- Closes the front of an outdoor robot, carries its lamps and distance sensors, and lets out the heat of a sealed 60 W computer behind it.
- Datum: the centre line and the deck's underside; heights count down from there.
- Frame plates behind it have M6 threads at ±265, 55 and 145 down. An M8 at ±265, 14 down, also clamps a mast lug on the front.
- Two like C-shaped lamps, one turned half round: M4 screws from behind at ±172, 46.5 and 113.5 down; leads, on sockets 8 across, at +137, 113.5 down, and −137, 46.5 down.
- Sensors with an M18 body at ±200, 142 down.
- Edge tubes reach from ±255 to ±280 and end just behind the frame plates' front; their undersides are 23.5 down. Side covers stand at ±280.
- Bumper brackets reach up to 170 down.
- Frame rails and the computer's tray stand between the computer and the sides. Below and behind, the nose is open.
- Rain and stones. 150 a year.

At 150 a year a moulded nose wouldn't pay for its tool, so this is one blank of 2 mm S235, laser-cut with all its holes, bent twice and powder-coated.

The front is 560 wide, to meet the side covers, and 162 high, which leaves 8 above the bumper brackets. Two cheeks run 120 back and stiffen the sheet. They stop 26 below the deck, 2.5 under the edge tubes, while the front sheet goes on up to the deck, 550 wide, and hides the tubes' ends but for a crescent, 5 at its widest. The cheeks' lower edge rises toward the rear.

For the computer's heat there are two inlets and a 200 × 9 slot in front, and three upright slots in each cheek. With 100 of height between inlets and front slot, and air 20 K warmer inside, the draught through them carries only about 8 W. The cheeks' slots add little, as the frame rails and the computer's tray stand in between. The rest has to leave by the nose's open rear and underside. The two lamp-lead holes differ in height, so one lamp type fits both sides. The sensors' holes are cut at 18.5: powder 0.06 to 0.12 thick takes 0.12 to 0.24 off, which leaves at least 18.26 for an M18 body, where a hole of 18.2 could leave only 17.96.

The part in build123d (millimetres):

```python
"""Nose fascia. The front face lies on y = 0; heights count from the floor."""

from build123d import *

DECK_Z = 590
RAIL_X = 235
RAIL_W = 40
RAIL_OUT = RAIL_X + RAIL_W / 2
EDGE_D = 25
SIDE_X = RAIL_OUT + EDGE_D
END_PITCH = 30
FASCIA_T = 2
FASCIA_Z = 428
NOSE_SCREW_Z = (445, 535)
LAMP_X = 112
LAMP_Z = 510
LAMP_H = 84
LAMP_STROKE = 17
LAMP_ARM = (LAMP_H - LAMP_STROKE) / 2
LAMP_SCREWS, LAMP_LEAD = [(60, -LAMP_ARM), (60, LAMP_ARM)], (25, -LAMP_ARM)
SONAR_X, SONAR_Z = 200, 448
TAB_Z = 576
CLEAR = {3: 3.4, 4: 4.5, 5: 5.5, 6: 6.6, 8: 9, 10: 11}  # ISO 273 clearance holes
CUT = Mode.SUBTRACT


def outline(corners):
    """A polygon; a third number rounds that corner."""
    with BuildSketch() as sketch:
        with BuildLine():
            Polyline([c[:2] for c in corners], close=True)
        make_face()
        for corner in corners:
            if len(corner) == 3:
                fillet(sketch.vertices().sort_by_distance((*corner[:2], 0))[0], corner[2])
    return sketch.sketch


def both_sides(half):
    """The corners of an outline that is symmetric about its upright axis."""
    return [*half, *[(-c[0], *c[1:]) for c in reversed(half)]]


def oblong(u0, u1, v0, v1, r=0):
    return outline([(u, v, r) if r else (u, v) for u, v in ((u0, v0), (u1, v0), (u1, v1), (u0, v1))])


def circles(centres, d):
    with BuildSketch() as sketch:
        with Locations(*centres):
            Circle(d / 2)
    return sketch.sketch


def disc(d, u=0, v=0):
    return circles([(u, v)], d)


def slot(length, width, u=0, v=0, angle=0):
    with BuildSketch() as sketch:
        with Locations((u, v)):
            SlotOverall(length, width, rotation=angle)
    return sketch.sketch


def folded(path, t, r):
    """Section of bent sheet: path is one face, the metal lies to its left, r is the inner radius."""
    points = [Vector(*p) for p in path]
    headings = [(b - a).normalized() for a, b in zip(points, points[1:])]
    near, far = [], []
    for point, a, b in zip(points, [headings[0], *headings], [*headings, headings[-1]]):
        other = point + Vector(-a.Y - b.Y, a.X + b.X) * (t / (1 + a.dot(b)))
        turn = a.cross(b).Z
        radii = [(), ()] if abs(turn) < 1e-9 else [(r + t,), (r,)] if turn > 0 else [(r,), (r + t,)]
        near.append((point.X, point.Y, *radii[0]))
        far.append((other.X, other.Y, *radii[1]))
    return outline(near + far[::-1])


def along_z(sketch, z0, z1, mode=Mode.ADD):
    """Extrudes a sketch in (x, y)."""
    extrude(Plane.XY.offset(z0) * sketch, amount=z1 - z0, dir=(0, 0, 1), mode=mode)


def along_y(sketch, y0, y1, mode=Mode.ADD):
    """Extrudes a sketch in (x, z)."""
    extrude(Plane.XZ.offset(-y0) * sketch, amount=y1 - y0, dir=(0, 1, 0), mode=mode)


def along_x(sketch, x0, x1, mode=Mode.ADD):
    """Extrudes a sketch in (y, z)."""
    extrude(Plane.YZ.offset(x0) * sketch, amount=x1 - x0, dir=(1, 0, 0), mode=mode)


def lamp_holes(y0, y1):
    along_y(circles([(s * (LAMP_X + u), LAMP_Z + v) for s in (-1, 1) for u, v in LAMP_SCREWS], CLEAR[4]), y0, y1, CUT)
    along_y(circles([(s * (LAMP_X + LAMP_LEAD[0]), LAMP_Z + s * LAMP_LEAD[1]) for s in (-1, 1)], 10), y0, y1, CUT)


depth, cheek_top = 120, 564
with BuildPart() as fascia:
    along_z(folded([(-SIDE_X, depth), (-SIDE_X, 0), (SIDE_X, 0), (SIDE_X, depth)], FASCIA_T, FASCIA_T), FASCIA_Z, cheek_top)
    along_y(outline(both_sides([(SIDE_X - 5, cheek_top), (SIDE_X - 5, DECK_Z, 8)])), 0, FASCIA_T)
    along_x(outline([(22, FASCIA_Z), (depth, FASCIA_Z), (depth, 468), (48, 468, 8)]), -SIDE_X, SIDE_X, CUT)
    for y, top in ((26, 538), (58, 533), (90, 528)):  # upright slots in the cheeks
        along_x(oblong(y - 7, y + 7, 480, top, 5), -SIDE_X, SIDE_X, CUT)
    along_y(slot(200, 9, 0, 548), 0, FASCIA_T, CUT)
    for s in (-1, 1):  # air inlets
        along_y(outline([(s * 112, 458, 3), (s * 182, 458, 3), (s * 182, 437, 3), (s * 130, 437, 3)]), 0, FASCIA_T, CUT)
        along_y(disc(18.5, s * SONAR_X, SONAR_Z), 0, FASCIA_T, CUT)  # M18, with room for the powder
        along_y(circles([(s * (RAIL_X + END_PITCH), z) for z in NOSE_SCREW_Z], CLEAR[6]), 0, FASCIA_T, CUT)
        along_y(disc(CLEAR[8], s * (RAIL_X + END_PITCH), TAB_Z), 0, FASCIA_T, CUT)
    lamp_holes(0, FASCIA_T)

result = fascia.part
```
